This part joins the feet of the mast's two columns and holds them down on the chassis.

In mm from the truck's centreline, fork heel and floor: the columns stand on a sill at z 95. Each is 50 wide, from x 260 to 310 on either side, with its front face at y -155. The sill is 20 thick and has M12 threads right through it at x ±120 and ±235, y -180. The lift ram, 70 in diameter, stands on it at x 0, y -120. Two cheeks stand at x ±311, and a bulkhead at y -220.

With 1,400 kg on the forks, the mast's foot kicks toward the nose with 16 kN (9.1 kN m over the 570 mm up to the upper fixing). The lift chains also pull the mast up with 15 kN; assume that the upper fixing takes none of that. The mast must come off for repair. Yearly need: 300.

Each column pulls up with 7.5 kN, 50 mm outside the nearest bolt, and pushes sideways with 8 kN over the same lever. The weakest section is at that bolt's hole.

A bar 50 mm deep and 40 mm high sees about 38 MPa from the pull and 24 MPa from the push there, 63 MPa together at a corner. S355 carries that easily. The 50 mm depth also centres the bolts and leaves 15 mm to the bulkhead. At the rear there is no gap: the ram's front just touches the bar. Push the mast's foot toward the nose before tightening the screws; the 0.75 mm of play in their holes then clears the ram, and the kick can't shift the foot any further.

The bar lies against the front faces of both columns and is welded to them. It is 616 mm long, so each end stays 2 mm inside the column's outer face and clear of the cheek. Four 13.5 mm holes let M12 x 55 screws in from above, with 15 mm in the sill. Sawing and drilling are all it needs.

The model, in OpenSCAD:

```openscad
// Foot tie. The origin is the middle of its underside, at y -180 and z 95 in the truck.

$fn = 96;

mast_half = 310;
cross_tie_w = 50;
foot_tie_h = 40;
foot_bolt_x = [-235, -120, 120, 235];
clear_12 = 13.5;  // ISO 273 medium
eps = 0.01;

module block(x0, x1, y0, y1, z0, z1) {
    translate([x0, y0, z0])
        cube([x1 - x0, y1 - y0, z1 - z0]);
}

difference() {
    block(2 - mast_half, mast_half - 2, -cross_tie_w / 2, cross_tie_w / 2, 0, foot_tie_h);

    for (x = foot_bolt_x)
        translate([x, 0, -eps])
            cylinder(d = clear_12, h = foot_tie_h + 2 * eps);
}
```
